The clear lid of a spin coater lies loose on its deck and is lifted off many times a day by users in gloves. One of these parts at each corner guides it back into place.

- Housing: 1.5 mm steel walls, 230 mm square outside, top edge level with the deck. Each outside corner has a vertical notch of 1.65 × 1.65 mm.
- Lid: 228.5 mm square, 5 mm thick, corners rounded to 2 mm. It lifts straight up and must come free at once.
- Nothing may stand above the lid's top.
- Washers of the deck's screws begin 35 mm from the housing's corner, just below the top edge.
- A hand resting on the lid with 50 N may also push it sideways.
- Solvent vapour and daily wiping.
- Four per machine, 480 a year.

The housing's own faces set the lid's place: an angle laid on them has its inside faces 230 mm from those opposite, which gives the 228.5 mm lid 0.75 mm of play a side.

Each angle is laser-cut from 1.5 mm DC01 steel and folded once. It is spot-welded to the steel walls, so no screw heads stand out, and powder-coated with them.

It is 24 mm high. The upper 5 mm stand beside the lid and end flush with its top, so the lid is free after 5 mm of lift. The other 19 mm lie on the wall and leave room for the welds.

The legs are 26.5 mm long outside. They reach 25 mm from the housing's corner and stop 10 mm short of the deck screws' washers. When the lid is pushed against one leg, the other stiffens it at the fold. The 1.5 mm inside bend fits into the housing's notch and clears the lid's 2 mm corner.

With the lid off, the ends of the legs stand 5 mm above the deck, where square corners could tear a glove or cut the hand that wipes there. So the four corners of the blank are rounded to 3 mm, and its edges are deburred before it is folded.

The part in build123d (millimetres):

```python
"""Corner angle. The origin is its sharp outside corner, level with the lid's top; the housing's corner lies at (1.5, 1.5), its top edge at z = -5."""

from math import cos, radians, sin, tan
from build123d import *

LEFT = (-1, 0, 0)
REAR = (0, 1, 0)
HANG = (Align.CENTER, Align.CENTER, Align.MAX)
SHEET = 1.5  # every inside bend radius is one thickness
CORNER_LEG, CORNER_H = 26.5, 24
BLANK_R = 3  # of the blank's four corners; its edges are deburred before folding


def flange(corner, way, inward, width, leg, t=SHEET, angle=90):
    """A bend and its leg. corner: the middle of the sharp outside edge; way: how the sheet runs up to it; leg: outside length."""
    setback = 2 * t * tan(radians(angle / 2))
    plane = Plane(Vector(corner) - Vector(way) * setback, x_dir=way, z_dir=Vector(way).cross(Vector(inward)))
    run = Vector(cos(radians(angle)), sin(radians(angle))) * (leg - setback)
    with BuildSketch(plane) as section:
        with BuildLine():
            outer = CenterArc((0, 2 * t), 2 * t, -90, angle)
            inner = CenterArc((0, 2 * t), t, -90, angle)
            Polyline(outer @ 1, outer @ 1 + run, inner @ 1 + run, inner @ 1)
            Line(inner @ 0, outer @ 0)
        make_face()
    extrude(section.sketch, width / 2, both=True)


with BuildPart() as angle:
    with Locations((CORNER_LEG / 2 + SHEET, SHEET / 2)):
        Box(CORNER_LEG - 2 * SHEET, SHEET, CORNER_H, align=HANG)
    flange((0, 0, -CORNER_H / 2), LEFT, REAR, CORNER_H, CORNER_LEG)
    fillet(angle.edges().filter_by(Axis.Y).group_by(Axis.X)[-1] + angle.edges().filter_by(Axis.X).group_by(Axis.Y)[-1], BLANK_R)

result = angle.part
```
